This part joins one leg of a rigid bicycle fork to the front axle.

Datum: the axle's centre; x to the rear, y up.

- Axle: 9 mm in diameter. The wheel drops out downwards once its nuts are loose.
- Fork blade: its end is centred at x 13.9, y 14.1 and rises rearward at 43.5 degrees. It leans outward by 1.15 degrees on its way down. It is 14 mm deep, domed over its last 7 mm to 8.8, with a slot 5.4 wide and 11 long to take this part.
- Carrier and mudguard stays: two M5 threads behind and above the axle, clear of its nut.
- Load: 750 N across the steering axis, which rises rearward at 70.5 degrees.
- The same part fits left and right.
- Road salt and mud.
- 20,000 a year, two to a fork.

All the interfaces lie in one plane but for the blade's slight lean, so a flat blank does the job: 5 mm S355, punched, drilled, tumbled, brazed into the blade's slot and painted with the fork. The holes are drilled because they are narrower than the plate is thick.

The slot has 0.4 mm of play in all. The tang spans 13.4 mm of it along the steering axis, so the lean takes up 13.4 x tan 1.15° = 0.27 mm, and the tang still goes in.

Round the axle it is a disc of 14 mm radius. The slot is 9.4 wide, open downwards, and leaves 9.3 mm of metal beside the axle. The underside is cut flat 12 mm below the centre.

A tang 13.6 mm wide reaches almost to the bottom of the blade's slot. The load bends it most at the blade's mouth, which is 17.9 mm from the axle measured along the steering axis: 750 x 17.9 / (5 x 13.6² / 6) = 87 MPa.

The two M5 eyelets are about 21.5 mm from the axle, one above and one behind. Their rounded webs run into the neck and widen it. They are tapped right through, so either face can go outward. There is also a plain 3 mm hole between them, 15.2 mm from the axle. Nothing in the open slot holds the wheel if its nuts work loose, so the wheel's designer is asked for a retaining washer under each nut: 1.5 mm steel, with a tab 2.2 mm wide that reaches 3 mm into this hole. The washer ends within 17 mm of the axle's centre, clear of the blade's end at 19.8 mm. It holds the wheel until the nut has backed off 3 mm; to take the wheel out, the nuts are loosened that far and the tabs unhooked.

CAD program (FreeCAD, mm):

```python
"""Fork end."""

from math import asin, cos, degrees, radians, sin
import FreeCAD as App
import Part
from FreeCAD import Vector

HEAD_ANGLE = 70.5
FRONT_AXLE_Z, FORK_LENGTH, FORK_OFFSET = 12, 393.5, 36.5
FRONT_HUB = 100
END_T = 5
CUT_PLAY = 0.4
BRAZE_GAP = 0.2
FACING = 0.3  # machined off the fork crown's collar after brazing
TANG_L = 11
BLADE_Y, BLADE_STRAIGHT, BLADE_BEND, BLADE_TOE = 45.5, 293.5, 27, 62
CROWN_T = 5
CROWN_DROP = 4
COLLAR_STRIP = 4
FORK_EYES = ((4.5, 21), (21, 5.5))
EYE_THREAD = 5
FORK_HOLE = (11, 10.5)  # for the tab of the wheel's retaining washer
FORK_HOLE_D = 3
RACE_BOTTOM = -14


def toward(angle):
    """Unit vector in the part's plane, so many degrees up from +x."""
    return Vector(cos(radians(angle)), sin(radians(angle)), 0)


CROWN_TOP = RACE_BOTTOM - COLLAR_STRIP + FACING
BLADE_TOP = CROWN_TOP - CROWN_DROP - CROWN_T - BRAZE_GAP
BLADE_END = (BLADE_STRAIGHT + BLADE_TOE * cos(radians(BLADE_BEND)), BLADE_TOE * sin(radians(BLADE_BEND)))
BLADE_SPLAY = degrees(asin(((FRONT_HUB + END_T) / 2 - BLADE_Y) / BLADE_END[0]))


def tang(tip, angle, width):
    """The two corners of a tang that lies in a slotted tube's end."""
    way, across = toward(angle), toward(angle + 90)
    return [tip + way * (TANG_L - 0.3) + across * (s * width / 2) for s in (-1, 1)]


def fork_end():
    """About the front axle; the slot takes a 9 mm axle."""
    along = FORK_LENGTH + BLADE_TOP - BLADE_END[0] * cos(radians(BLADE_SPLAY))
    tip = toward(HEAD_ANGLE) * along + toward(HEAD_ANGLE - 90) * (FORK_OFFSET - BLADE_END[1])
    corners = [*tang(tip, HEAD_ANGLE - BLADE_BEND, 13.6), Vector(-3, 7, 0), Vector(7, -3, 0)]
    arm = Part.Face(Part.makePolygon(corners + corners[:1])).extrude(Vector(0, 0, END_T))
    tang_edges = [e for e in arm.Edges if e.BoundBox.ZLength > END_T / 2 and e.BoundBox.XMin > 10]
    arm = arm.makeFillet(2, tang_edges)

    lobes = []
    for x, y in FORK_EYES:
        lobes.append(Part.makeCylinder(5.8, END_T, Vector(x, y, 0)))
        lobes.append(Part.makeCylinder(5.8, END_T, Vector(x * 0.4 + 5.5, y * 0.4 + 5, 0)))
    body = Part.makeCylinder(14, END_T).multiFuse([arm, *lobes])

    slot_w = 9 + CUT_PLAY
    slot = Part.makeCylinder(slot_w / 2, END_T).fuse(
        Part.makeBox(slot_w, 20, END_T, Vector(-slot_w / 2, -20, 0))
    )
    below = Part.makeBox(40, 10, END_T, Vector(-20, -FRONT_AXLE_Z - 10, 0))
    return body.cut(slot).cut(below)


result = fork_end()
for x, y in FORK_EYES:
    result = result.cut(Part.makeCylinder(EYE_THREAD / 2, END_T, Vector(x, y, 0)))
hole = Part.makeCylinder(FORK_HOLE_D / 2, END_T, Vector(*FORK_HOLE, 0))

result = result.cut(hole).removeSplitter()
Part.show(result)
```
